Water pipework in a humidifier is soldered up in a jig, then lowered into the cabinet's base pan. Two feet carry its horizontal copper pipe.

Datum: the point on the pan's floor below the middle of a bare stretch of pipe.

- Pipe: 15.9 mm outside, axis 12.8 mm above the floor. Only 6.6 mm is bare, between fittings 17.9 mm across.
- Pan: an M4 stud, 12 mm long, 23 mm to one side of the pipe and 10.2 mm along it. A toothed washer, 8 mm across, and a nut go on from above.
- The two feet are 102 mm apart, on pipe that goes from cold to 100 °C.
- Load: about 10 N on each foot, plus handling when a nearby union is tightened.
- Wet at times. 3,000 a year, two for each cabinet.

Brass solders readily to copper and stands the wet, so I cut the foot by laser from 1.52 mm C260 sheet, tumble it and fold it once.

The upright plate fits in the 6.6 mm of bare pipe with 2.5 mm to each fitting. Its 16 mm hole leaves about 0.06 mm around the pipe, a gap that draws solder in. There is 5 mm of metal above the hole and on its free side.

The plate reaches sideways to a floor tab, 18 mm square, under the stud's nut. Only this tab is folded. The plate beside it ends 3 mm above the pan.

The stud hole is 5.5 mm. The 0.75 mm around the stud takes up errors from the soldering jig. Between the feet the copper grows 102 × 0.000017 × 80 = 0.14 mm. The tightened nuts keep the feet from sliding, so each upright plate bends by half of that, 0.07 mm.

The part in FreeCAD (millimetres):

```python
"""Header foot.

The origin is on the upright plate's face, at the pan's floor below the pipe's axis.
The brief's datum, in the middle of the plate's thickness, is at y = 0.76.
"""

import math

import FreeCAD as App
import Part
from FreeCAD import Vector

T, THICK, R = 1.21, 1.52, 1.6
CLEAR = {3: 3.4, 4: 4.5}
BOTTOM = 22
FLOOR = BOTTOM + T
HEADER_Z = 36
FOOT_STUD, FOOT_TAB = (-23, 11), 18

(x, y), z = FOOT_STUD, HEADER_Z - FLOOR

# The folded sheet, seen on edge and run along x
x0 = x - FOOT_TAB / 2
bend = R + THICK  # the bend's axis, from both outer faces
outer = bend - (R + THICK) * math.sqrt(0.5)
inner = bend - R * math.sqrt(0.5)
profile = Part.Wire([
    Part.makeLine(Vector(x0, 0, z + 13), Vector(x0, 0, bend)),
    Part.Arc(Vector(x0, 0, bend), Vector(x0, outer, outer), Vector(x0, bend, 0)).toShape(),
    Part.makeLine(Vector(x0, bend, 0), Vector(x0, y + 7, 0)),
    Part.makeLine(Vector(x0, y + 7, 0), Vector(x0, y + 7, THICK)),
    Part.makeLine(Vector(x0, y + 7, THICK), Vector(x0, bend, THICK)),
    Part.Arc(Vector(x0, bend, THICK), Vector(x0, inner, inner), Vector(x0, THICK, bend)).toShape(),
    Part.makeLine(Vector(x0, THICK, bend), Vector(x0, THICK, z + 13)),
    Part.makeLine(Vector(x0, THICK, z + 13), Vector(x0, 0, z + 13)),
])
foot = Part.Face(profile).extrude(Vector(FOOT_TAB, 0, 0))

# The upright plate reaches sideways, clear of the bend
plate = Part.makeBox(13 - x, THICK, z + 13 - bend, Vector(x, 0, bend))
foot = foot.fuse(plate).removeSplitter()

header_hole = Part.makeCylinder(16 / 2, 8, Vector(0, -4, z), Vector(0, 1, 0))
stud_hole = Part.makeCylinder((CLEAR[4] + 1) / 2, 8, Vector(x, y, -4))

result = foot.cut(header_hole).cut(stud_hole)
Part.show(result)
```
